- Hollow shaft on which a robot's forearm turns. It joins the drive wheel to the forearm tube.
- From the rear end:
  - slotted nut M65 × 2, 1 to 15 mm
  - drive wheel, bore 67 mm, 10 mm keyway, 15 to 41 mm
  - taper roller bearings 70 × 110 × 25, at 41 and 96 mm; between their inner rings a spacer and a shim that sets the preload, 66 to 96 mm
  - forearm tube face at 144 mm: bore 92 mm, 5 mm deep, ten M8 threads on a 116 mm circle
- Inside: a 30 mm drive shaft passes through, in a 30 × 47 × 9 bearing (2 to 11 mm) and a 42 mm seal (13 to 20 mm).
- The front end turns in a 148 mm bore.
- 520 N m peak torque; 1,600 N m bending at the front bearing.
- Oil behind the seal. 1,800 a year.

Diameters rise from rear to front, so nut, wheel and both bearings all go on from one end: M65, 67, 70, then an 83 mm shoulder against which the nut clamps everything.

The wheel seat is ground to 67.06 mm. Shrunk on hot, the wheel holds about 1,300 N m at a friction of 0.15, so the 10 mm key only sets its angle.

In front a 136 mm flange, 12 mm thick, takes ten M8 screws, and a 4 mm spigot centres the tube. Bending pulls the worst placed screw with 4 × 1,600 / (10 × 0.116) = 5.5 kN.

The through bore is 37 mm and steps up to the seats of seal and bearing. At the front shoulder, 70 mm outside and 37 inside, bending gives 52 MPa. Tempered 42CrMo4 carries that and the thread without hardening. It is turned from bar, and the seats are ground.

The model, in CadQuery:

```python
"""Spindle. Its axis is z, toward the front; z = 0 is level with the robot's axis 3, the elbow, so the rear end lies at z = 166."""

import cadquery as cq

PLAY = 0.04  # off a shaft or pilot that slides in
SNUG = 0.012  # on a journal that takes a bearing
HEAVY = 0.06  # on a seat whose hot hub carries the torque by friction
HOUSED = 0.02  # off a bearing's seat, which is warmed to take it: N7
LEAD = 0.5
CLEAR = {8: 9}

KEY_WIDTH, KEY_LENGTH, KEY_SUNK = 10, 22, 5  # DIN 6885 A

B6906_D, B6906_WIDTH = 47, 9
B32014_BORE, B32014_WIDTH = 70, 25
SPINDLE_SEAL_D, SPINDLE_SEAL_WIDTH = 42, 7

SPINDLE_REAR = 166
WHEEL_4_X = 181
WHEEL_4_BORE = 67
NUT_M = 65
TAPER_X = (207, 262)
SPINDLE_FLANGE_X = 298
TUBE_REAR = 310
TUBE_PILOT = 92
SHAFT_BEARING_X = SPINDLE_REAR + 2
SPINDLE_SEAL_X = SHAFT_BEARING_X + B6906_WIDTH + 2 + SPINDLE_SEAL_WIDTH  # the back of the seal that keeps the oil out of the forearm; a thimble takes the shaft's keyseat past its lip
SPINDLE_KEY_X = WHEEL_4_X + 14.5

# Radii of the steps, outside and inside
nut = NUT_M / 2
relief = (NUT_M - 3) / 2
wheel = (WHEEL_4_BORE + HEAVY) / 2
journal = (B32014_BORE + SNUG) / 2
shoulder = 83 / 2
flange = 136 / 2
pilot = (TUBE_PILOT - PLAY) / 2
housing = (B6906_D - HOUSED) / 2
seal = SPINDLE_SEAL_D / 2
bore = 37 / 2

# Where the steps end
nut_end = WHEEL_4_X - 3
relief_end = WHEEL_4_X + 2
wheel_end = TAPER_X[0] + 1
journal_end = TAPER_X[1] + B32014_WIDTH
housing_end = SHAFT_BEARING_X + B6906_WIDTH
front = TUBE_REAR + 4

# The turned profile, with a lead-in on every edge that stands out
profile = [
    (housing + LEAD, SPINDLE_REAR),
    (nut - LEAD, SPINDLE_REAR),
    (nut, SPINDLE_REAR + LEAD),
    (nut, nut_end - LEAD),
    (nut - LEAD, nut_end),
    (relief, nut_end),
    (relief, relief_end),
    (wheel - LEAD, relief_end),
    (wheel, relief_end + LEAD),
    (wheel, wheel_end),
    (journal - LEAD, wheel_end),
    (journal, wheel_end + LEAD),
    (journal, journal_end),
    (shoulder - LEAD, journal_end),
    (shoulder, journal_end + LEAD),
    (shoulder, SPINDLE_FLANGE_X),
    (flange - LEAD, SPINDLE_FLANGE_X),
    (flange, SPINDLE_FLANGE_X + LEAD),
    (flange, TUBE_REAR - LEAD),
    (flange - LEAD, TUBE_REAR),
    (pilot, TUBE_REAR),
    (pilot, front - LEAD),
    (pilot - LEAD, front),
    (bore + LEAD, front),
    (bore, front - LEAD),
    (bore, SPINDLE_SEAL_X + LEAD),
    (bore + LEAD, SPINDLE_SEAL_X),
    (seal, SPINDLE_SEAL_X),
    (seal, housing_end + LEAD),
    (seal + LEAD, housing_end),
    (housing, housing_end),
    (housing, SPINDLE_REAR + LEAD),
]
spindle = cq.Workplane("XZ").polyline(profile).close().revolve(360, (0, 0, 0), (0, 1, 0))

keyseat = (
    cq.Workplane("YZ", origin=(WHEEL_4_BORE / 2 + LEAD, 0, SPINDLE_KEY_X))
    .slot2D(KEY_LENGTH, KEY_WIDTH, 90)
    .extrude(-(KEY_SUNK + LEAD))
)

tube_screws = (
    cq.Workplane("XY", origin=(0, 0, TUBE_REAR))
    .polarArray(116 / 2, 0, 360, 10)
    .circle(CLEAR[8] / 2)
    .extrude(-(TUBE_REAR - SPINDLE_FLANGE_X + 1))
)

result = spindle.cut(keyseat).cut(tube_screws)
```
